- A tray in which a mower's keypad board is potted in resin, under the deck.
- Datum: plan centre of the keypad, z = 0 at the foot of the deck's rim; mm.
- Board: 76 x 131 x 1.6, corners 9, centred on (0, 1), top at z = 0, with holes of 10.4 at (±29, -49). Resin must reach z = 2.
- Deck rim: the opening inside it is 97 x 151, less two ledges that reach in to x = ±42 from y = -60 to -38, at z = 0 to 4.5. Rain must drain between rim and tray.
- Keypad bosses: 6 across, 2.3 pilot holes, feet at z = 0, at (±44.6, 50), (±44.6, -23), (±21, -71.8).
- Stop button: two pins of 3.8 at (±29, -49), reaching z = -5.5 when pressed. Round each is a spring of 7 outside, foot at z = 1.5; 9 N for the pair when pressed.
- Leads down: one of 5 at (0, -29), two of 1.6 at (19, -60) and (15, -60).
- Free below: 13 where x is over 20, 40 elsewhere.
- 20,000 a year.

The tray must hold liquid resin, let two moving pins through it and clamp onto the deck. It is an injection moulding in ABS with walls and floor of about 2 mm, 81 x 136 outside. That leaves 6 mm or more to most of the deck's rim for rain to drain.

Ten small posts hold the board 2.4 mm off the floor, so resin flows under it. The rim stands at z = 2.4, just above the resin.

At each pin a 10 mm tower rises through the board to the same height. Its bore of 4.3 mm guides the pin and is open below, so resin stays out and water runs through. A recess 0.9 deep in its top seats the spring.

Six ears, 11 mm square and 2.5 thick, reach under the deck's rim and take the screws up into the keypad's bosses. The thick lead leaves through a spout that fills with resin round it.

The model, in FreeCAD:

```python
"""Panel case. The tray in which the panel board is potted. Its ears and the keypad clamp the deck between them, and rain drains between the ears.
The case is drawn about the keypad's centre, but at its height in the mower: the brief's z = 0 is z = 225 here."""

import math
import FreeCAD as App
import Part
from FreeCAD import Vector

KEYPAD = (-73, -196, 104, 158, 16)  # x, y, width, length, corner
STOP_Y = -245
SMALL = (2.9, 2.3, 3.3, 6)
PANEL_BOARD_Z = 223.4
BOARD_T = 1.6
PANEL_TOP = PANEL_BOARD_Z + BOARD_T
PANEL_BOARD = (0, 1, 76, 131, 9)
PANEL_SCREWS = [(s * x, y) for s in (1, -1) for x, y in [(44.6, 50), (44.6, -23), (21, -71.8)]]  # four of them stand round the stop button
CASE_FLOOR = 221
CASE_TOP = 227.4
CASE_T = 2
CASE_EAR = (11, 2.5)
CASE_POSTS = [(13, 4.5), (33, -13), (33, 22), (30, 58), (21, -40)]
CASE_SPOUT, RAIN_PADS = (0, -29, 212), [(19, -60), (15, -60)]  # where the keypad's lead and the rain sensor's wires leave the case
STOP_PINS = 29
STOP_SPRING = (0.7, 7, 24)
STOP_SEAT = 226.5
STOP_TOWER = 10
KEYPAD_LEAD_D, RAIN_LEAD_D = 5, 1.6
SIDES = (1, -1)


def lean(height, angle):
    return abs(height) * math.tan(math.radians(angle))


def both(places):
    """Each place on the left, then each on the right."""
    return [*places, *((-x, *rest) for x, *rest in places)]


def outline(x, y, z, a, b, radius):
    """A rounded rectangle that reaches a and b to each side of its centre."""
    corners = []
    for i, (sx, sy) in enumerate([(1, 1), (-1, 1), (-1, -1), (1, -1)]):
        centre = Vector(x + sx * (a - radius), y + sy * (b - radius), z)
        turns = [math.radians(90 * i + t) for t in (0, 45, 90)]
        corners.append([centre + Vector(radius * math.cos(t), radius * math.sin(t), 0) for t in turns])
    edges = []
    for i, corner in enumerate(corners):
        edges.append(Part.Arc(*corner).toShape())
        edges.append(Part.LineSegment(corner[2], corners[(i + 1) % 4][0]).toShape())
    return Part.Wire(edges)


def tapered(x, y, width, length, radius, z0, z1, angle):
    """A rounded rectangle at z0 that narrows toward z1 (widens, if the angle is negative)."""
    def section(z, less):
        return outline(x, y, z, width / 2 - less, length / 2 - less, max(radius - less, 0.3))
    return Part.makeLoft([section(z0, 0), section(z1, lean(z1 - z0, angle))], True, True)


def peg(x, y, diameter, z0, z1, angle=1):
    """A round post of that diameter at z0 that narrows toward z1 (widens, if the angle is negative)."""
    base, axis, height = Vector(x, y, z0), Vector(0, 0, math.copysign(1, z1 - z0)), abs(z1 - z0)
    if not angle:
        return Part.makeCylinder(diameter / 2, height, base, axis)
    return Part.makeCone(diameter / 2, diameter / 2 - lean(height, angle), height, base, axis)


def grown(plan, by):
    x, y, width, length, radius = plan
    return x, y, width + 2 * by, length + 2 * by, max(radius + by, 0.5)


def case_room():
    """The room in the panel case, round the board's posts and the stop button's towers; z as in the mower."""
    x, y, foot = CASE_SPOUT
    room = tapered(*grown(PANEL_BOARD, 0.6), CASE_FLOOR, CASE_TOP, -1).fuse(peg(x, y, 12, CASE_FLOOR + 0.5, foot + CASE_T, 3))
    posts = [peg(u, v, 3, CASE_FLOOR - 1, PANEL_BOARD_Z) for u, v in both(CASE_POSTS)]
    towers = [peg(side * STOP_PINS, STOP_Y - KEYPAD[1], STOP_TOWER, CASE_FLOOR - 1, CASE_TOP + 1, 0.6) for side in SIDES]
    return room.cut(posts + towers)


def case_lead_holes():
    return [peg(*CASE_SPOUT[:2], KEYPAD_LEAD_D + 0.1, CASE_SPOUT[2] - 1, PANEL_BOARD_Z, 0), *(peg(x, y, RAIN_LEAD_D + 0.1, CASE_FLOOR - CASE_T - 1, PANEL_BOARD_Z, 0) for x, y in RAIN_PADS)]


outside, (ear, ear_t), (x, y, foot), stop = grown(PANEL_BOARD, 0.6 + CASE_T), CASE_EAR, CASE_SPOUT, STOP_Y - KEYPAD[1]
lower, upper = [tapered(*outside, PANEL_TOP, z, 1) for z in (CASE_FLOOR - CASE_T, CASE_TOP)]
case = lower.fuse(upper).removeSplitter()
case = case.multiFuse([peg(x, y, 12 + 2 * CASE_T, CASE_FLOOR, foot, 3), *(tapered(u, v, ear, ear, 1.5, PANEL_TOP, PANEL_TOP - ear_t, 1) for u, v in PANEL_SCREWS)]).removeSplitter()
case = case.cut([case_room(), *case_lead_holes(), *(peg(u, v, SMALL[2], PANEL_TOP - ear_t, PANEL_TOP, 0) for u, v in PANEL_SCREWS)])
for side in SIDES:  # a guide for the button's pin, and a seat for its spring
    case = case.cut([peg(side * STOP_PINS, stop, 4.3, CASE_FLOOR - CASE_T, CASE_TOP, -0.5), peg(side * STOP_PINS, stop, STOP_SPRING[1] + 0.3, STOP_SEAT, CASE_TOP, 0)])

result = case.removeSplitter()
Part.show(result)
```
